Under a crane's track hangs the first fixed eye of a trailing power cable. This part holds the eye at its height and gives it a firm seat.
- The track's underside is flat, with a 17 mm slot along its middle, whose edges are rounded by 0.8 mm.
- An M8 eye bolt comes up from below, through this part and the slot, into a threaded plate inside the track.
- The shoulder of the eye bolt is 20 mm across and must sit 38 mm below the track; the eye's centre is 19 mm lower.
- Someone may catch the cable: 100 N sideways at the eye's centre, in any direction.
- Up to 50 mm across is free.
- Needed: 100 a year, for dry halls.

The sideways pull sets the diameter. At 57 mm below the track, 100 N tries to tip the part with 5.7 Nm, and only the bolt's tension on a wide end resists.

I use 30 mm bright S235 bar, cut to 38 mm. With 1 mm edge breaks the end is 28 mm across, which leaves 4.7 mm of seat on each side of the slot. Tipping along the slot is worst, because the seat ends 10.5 mm from the middle there: 5.7 Nm needs about 540 N of bolt tension, far less than a tightened M8 gives.

The 9 mm bore is a normal clearance for the bolt. Facing, drilling and edge breaking are all the work there is, and paint protects it.

CAD program (CadQuery, mm):

```python
"""Anchor sleeve."""

import cadquery as cq

SLEEVE_D = 30
EYE_DROP = 38
CLEAR = {3: 3.4, 4: 4.5, 5: 5.5, 6: 6.6, 8: 9, 10: 11, 12: 13.5, 16: 18}

outside = SLEEVE_D
bore = CLEAR[8]
length = EYE_DROP
edge = 1

result = (
    cq.Workplane("XY")
    .circle(outside / 2)
    .extrude(length)
    .faces("<Z or >Z")
    .edges()
    .chamfer(edge)
    .cut(cq.Workplane("XY").circle(bore / 2).extrude(length))
)
```
